- Closes the open rear of a drone's outer wing panel and carries the aileron's hinge.
- Datum: inboard end of the aileron bay; distances aft from the wing's root leading edge, which lies 8 to 9 mm ahead of this panel's nose.
- Bay: 282 mm long. Neighbours ahead end 98.5 aft; the skins end at 111.
- Gap between the skins at 105 aft: 18.8 mm inboard, 13.5 outboard.
- Hinge: a 2 mm rod at 116 aft, on the section's mean line.
- Aileron: round nose about the hinge, radius 9 inboard and 6.8 outboard. It has slots 4.8 wide for hinge lugs, at 18.5 and 149.5 from the inboard end, with a radius of 3.2 round the rod. At rest it slopes 4.5° down toward its tail, and from there it turns 22° up and 28° down; for this the slots are 7.4 high at 3 ahead of the rod, and flare from there by 33° above and below.
- Air load: about 3 N at full deflection; allow 5 N.
- 200 a year, and 200 mirrored.

The space between the skins' supports and the aileron's nose is only 8.5 mm deep, and it tapers along the span. A thin sintered channel in PA12 fits it, with the hinge lugs grown on.

The web is 1 mm thick, from 105 to 106 aft, which leaves 1 mm to the aileron's nose at its thickest. Flanges of 1 mm run forward to 99 and give each skin a 7 mm glue lap. End walls of 1.9 mm close the channel and hold its shape.

Two lugs reach from the web to the hinge. Each is 4 mm wide, so it has 0.4 mm on both sides in its slot, and ends in a 5.6 mm eye with a 2.2 mm bore. If one lug took all 5 N at 10 mm, its 4 × 3.4 mm stem would see 6.5 MPa.

With the aileron 28° down, the stem passes the slot's edge with 3.7 cos 28° − 3 sin 28° − 1.7 = 0.16 mm. Sintered parts can vary by 0.3 mm, so it may rub just short of full travel. The stem must come down from 3.4 to 2.8 mm high: that leaves 0.46 mm, and the same 5 N gives 9.6 MPa, which PA12 bears easily.

The front stays open, so powder falls out and no extra holes are needed.

The part in FreeCAD (millimetres):

```python
"""Aileron spar left. The channel that closes the tip's skins ahead of the aileron.
x runs outboard from the aircraft's middle, so the bay's inboard end lies at x = 890; y runs aft from the root's leading edge, z up from the chord plane."""

import math
import FreeCAD as App
import Part
from FreeCAD import Vector

GLUE = 0.1  # bond line
PUSH = 0.2
OUTER_JOINT = 818
CAP_X = 1172
MIDDLE_TRAVEL, TIP_TRAVEL = 345, 340
CENTRE_BOSS = 8
BUSH_FLANGE = 2
MIDDLE_RIB_W = 12
MIDDLE_X = CENTRE_BOSS + BUSH_FLANGE + MIDDLE_TRAVEL  # hidden root of the middle panel
TIP_X = MIDDLE_X + MIDDLE_RIB_W + BUSH_FLANGE + TIP_TRAVEL  # hidden root of the tip panel
TIP = [(TIP_X, 7.5, 176, 26.5, 5.4, 2), (OUTER_JOINT + 4, 7.5, 176, 26.5, 5.4, 2), (CAP_X, 9, 142, 24.5, 4.6, 2)]
SKIN = 1.0
EDGE = 1.5  # half the trailing edge's thickness
RIB_END_Y = 98.5
SERVO_SEAT = 5.5
ROD_D = 2
KNUCKLE_D = 5.6
KNUCKLE_W = 4
AILERON_X, HINGE_Y, AILERON_DROOP, SPAR_WEB_Y = 890, 116, 4.5, 105
AILERON_KNUCKLES = (24, 155)
SIDES = (1, -1)  # above, below


def station(panel, x):
    """The panel's section at x."""
    a, b = next(((a, b) for a, b in zip(panel, panel[1:]) if x <= b[0]), panel[-2:])
    return tuple(u + (v - u) * (x - a[0]) / (b[0] - a[0]) for u, v in zip(a, b))


def on_foil(section, share, side):
    """The point at that share of the chord: side 1 above, -1 below, 0 on the mean line. NACA four-digit thickness."""
    x, nose, tail, thick, camber, lift = section
    half = 5 * thick * (0.2969 * share**0.5 - 0.126 * share - 0.3516 * share**2 + 0.2843 * share**3 - 0.1036 * share**4) + EDGE * share**2
    y = nose + (tail - nose) * share
    return Vector(x, y, lift + camber * share * (1 - share) * (5.2 - 2.6 * share) + side * half)


def foil_z(section, y, side):
    return on_foil(section, (y - section[1]) / (section[2] - section[1]), side).z


def flank(section, side, inset, to, count=28):
    """Points from the nose aft along one side, inset from the skin; they end at y = to."""
    x, nose, tail, _, _, lift = section
    last = (to - nose) / (tail - nose)

    def spot(u):
        return on_foil(section, last * (1 - math.cos(u * math.pi / 2)), side)

    points = [Vector(x, nose + inset, lift)]
    for k in range(1, count + 1):
        way = (spot(k / count) - spot(k / count - 1e-4)).normalize()
        points.append(spot(k / count) + Vector(0, way.z, -way.y) * (side * inset))
    points[-1] = Vector(x, to, points[-1].z)
    return points


def curve(points):
    spline = Part.BSplineCurve()
    spline.interpolate(Points=points, Parameters=[float(i) for i in range(len(points))])
    return spline.toShape()


def foil(section, inset, to):
    """The whole section as a closed wire."""
    upper, lower = (flank(section, side, inset, to) for side in SIDES)
    return Part.Wire([curve(upper[::-1] + lower[1:]), Part.makeLine(lower[-1], upper[-1])])


def aileron_hinge():
    """Origin on the hinge, 5.5 inboard of the bay, where the aileron's servo sits; z outboard along the hinge, x aft along the aileron."""
    a, b = (Vector(x, HINGE_Y, foil_z(station(TIP, x), HINGE_Y, 0)) for x in (AILERON_X - SERVO_SEAT, CAP_X))
    way = (b - a).normalize()
    aft = App.Rotation(Vector(1, 0, 0), -AILERON_DROOP).multVec(Vector(0, 1, 0))
    return App.Placement(a, App.Rotation(aft, way.cross(aft), way, "ZXY"))


def knuckles(hinge, stations, reach):
    """Lugs that reach from a spar's web to the hinge rod."""
    lugs = []
    for s in stations:
        low = s - KNUCKLE_W / 2
        boss = Part.makeCylinder(KNUCKLE_D / 2, KNUCKLE_W, Vector(0, 0, low))
        arm = Part.makeBox(reach, 3.4, KNUCKLE_W, Vector(-reach, -3.4 / 2, low))
        lugs.append(boss.fuse(arm).removeSplitter().transformed(hinge.toMatrix()))
    return lugs


sections, hinge = [station(TIP, x) for x in (AILERON_X + GLUE, CAP_X - GLUE)], aileron_hinge()

spar = Part.makeLoft([foil(section, SKIN + GLUE, SPAR_WEB_Y + 1) for section in sections], True, True)
spar = spar.common(Part.makeBox(400, 200, 200, Vector(AILERON_X - 50, RIB_END_Y + 0.5, -100)))
inside = Part.makeLoft([foil(station(TIP, x), SKIN + GLUE + 1, SPAR_WEB_Y) for x in (AILERON_X + 2, CAP_X - 2)], True, True)
spar = spar.cut(inside)
spar = spar.multiFuse(knuckles(hinge, AILERON_KNUCKLES, HINGE_Y - SPAR_WEB_Y - 0.4)).removeSplitter()
rod = Part.makeCylinder((ROD_D + PUSH) / 2, 300).transformed(hinge.toMatrix())

result = spar.cut(rod).removeSplitter()
Part.show(result)
```
